- Presses the glass of a small underwater lamp onto its O-ring, and frames the light.
- Datum: the glass's rear face; distances forward, mm.
- Glass: 22.5 across, 2.5 thick.
- Lamp body behind it: male M24 x 1 thread from -1.2 back to -8.3.
- Outer shell: a bore of 30.65 takes the front end, from 0.2 to 5.2. Behind that the shell hides everything.
- The LED's reflector is 16.2 across at the glass.
- It is tightened once on the bench, before the shell goes on, and must open for repair.
- Outside pressure of 15 bar pushes the glass away from this part.
- Fresh and salt water; 4,000 a year.

Since the water itself seats the glass, this ring only has to squeeze the O-ring and keep the glass in place at the surface. A turned ring of 6061 does that.

Its sleeve, 28.5 mm across, reaches 6.3 mm behind the glass and engages the body's thread over about 4.5 mm. The front lip overlaps the glass by 1.75 mm all round and leaves a 19 mm opening, wider than the reflector. From there a cone opens to about 27 mm, so the rim does not cut off light at wide angles.

The front is 30.5 mm across and fills the shell's bore. For the spanner I mill two flats on the sleeve, 27 mm across, where the shell covers them. They leave 1.5 mm of wall over the thread.

The part in CadQuery (millimetres):

```python
"""Lamp bezel. It clamps the glass on its seal. A spanner tightens it on the bench, by flats that the outer shell hides.

z points forward, and the glass's rear face lies at z = 57.8.
"""

import cadquery as cq

LAMP_BEZEL_D, LAMP_OPENING, LAMP_SLEEVE_D, LAMP_THREAD, LAMP_GLASS = 30.5, 19, 28.5, 24, (22.5, 2.5)
LAMP_Z = dict(sleeve=51.5, glass=57.8, rim=58, front=63)
LAMP_SPANNER = 27  # across the flats of the bezel's sleeve


def lamp_bezel_contours():
    z, r, seat, core = LAMP_Z, LAMP_BEZEL_D / 2, LAMP_Z["glass"] + LAMP_GLASS[1], LAMP_THREAD / 2 - 0.54
    outside = [(LAMP_SLEEVE_D / 2 - 0.4, z["sleeve"]), (LAMP_SLEEVE_D / 2, z["sleeve"] + 0.4), (LAMP_SLEEVE_D / 2, z["rim"]),
               (r, z["rim"]), (r, z["front"] - 0.3), (r - 0.3, z["front"])]
    inside = [(LAMP_THREAD / 2, z["sleeve"]), (LAMP_THREAD / 2, z["glass"]), (core, z["glass"]), (core, seat),
              (LAMP_OPENING / 2, seat), (LAMP_OPENING / 2, seat + 0.7), (r - 1.8, z["front"])]
    return outside, inside


outside, inside = lamp_bezel_contours()
bezel = cq.Workplane("XZ").polyline([*outside, *inside[::-1]]).close().revolve(360, (0, 0, 0), (0, 1, 0))

flats = (
    cq.Workplane("XY")
    .rarray(LAMP_SPANNER + LAMP_BEZEL_D, 1, 2, 1)
    .rect(LAMP_BEZEL_D, LAMP_BEZEL_D)
    .extrude(LAMP_Z["rim"])
)

result = bezel.cut(flats)
```
